This scissor arm is used four times in a two-stage classroom lift: 20,000 a year. One design serves both stages.

Measure along the arm from its first end. At 52.5 and 105 mm it turns on nylon sleeves, 10 mm across and 10.8 mm long, with 15 mm flanges; leave at least 0.6 mm of end play. The gap it moves in is 11 mm wide.

In the lower stage, a bush is clamped to the first end by a 3.5 mm screw that enters 9.2 mm. In the upper stage, that end carries the deck, which slides on it 11 mm above its centre. At full height, with the arm 62° from level, the end runs against an upright stop 11 mm from its centre. The stop reaches 4.5 mm below that centre, and the end must touch it before the arm's edge does.

Peak load: 31 N, level, at the first end.

Three centres, 52.5 mm apart, fix the layout. Calibrated 10 mm plywood gives the sleeves their end play and holds the 9.2 mm of screw. The profile and the two 10.3 mm bush holes are laser-cut; the 2.5 mm pilot in the first end is drilled.

That end is round, with a radius of 11 mm, so it rolls and slides under the deck at a constant height.

From there to the middle pivot the arm is only 14 mm wide. A 22 mm arm at 62° would meet the stop with its straight edge before the round end arrived. From the middle pivot to the far end it is 22 mm wide, which leaves 5.8 mm beside each bush hole.

The neck is the weak section. Where it joins the middle, 31 N on a lever of 39 mm gives 1,200 N mm, or about 4 MPa in bending. Plywood bears several times that.

CAD program (FreeCAD, mm):

```python
"""Outer arm. From the round head at the origin to the knee."""

import FreeCAD as App
import Part
from FreeCAD import Vector

PLY = 10
PILOT_D = 2.5  # drilled, as the laser cuts no hole under 0.7 of the board's thickness
NICK_R = 0.5  # the nick in an edge at which a board parts from its sheet
BUSH_D = 10
BUSH_HOLE_D = BUSH_D + 0.3
ARM_L, ARM_R, NECK_W = 105, 11, 14

head = Part.makeCylinder(ARM_R, PLY)
neck = Part.makeBox(ARM_L / 2, NECK_W, PLY, Vector(0, -NECK_W / 2, 0))

a = Vector(ARM_L / 2, -ARM_R, 0)
b = Vector(ARM_L, -ARM_R, 0)
c = Vector(ARM_L, ARM_R, 0)
d = Vector(ARM_L / 2, ARM_R, 0)
slot = Part.Wire([
    Part.LineSegment(a, b).toShape(),
    Part.Arc(b, Vector(ARM_L + ARM_R, 0, 0), c).toShape(),
    Part.LineSegment(c, d).toShape(),
    Part.Arc(d, Vector(ARM_L / 2 - ARM_R, 0, 0), a).toShape(),
])
slot = Part.Face(slot).extrude(Vector(0, 0, PLY))

arm = head.multiFuse([neck, slot]).removeSplitter()

for x, r in (
    (0, PILOT_D / 2),
    (ARM_L / 2, BUSH_HOLE_D / 2),
    (ARM_L, BUSH_HOLE_D / 2),
    (ARM_L + ARM_R, NICK_R),
):
    arm = arm.cut(Part.makeCylinder(r, PLY + 2, Vector(x, 0, -1)))

result = arm
Part.show(result)
```
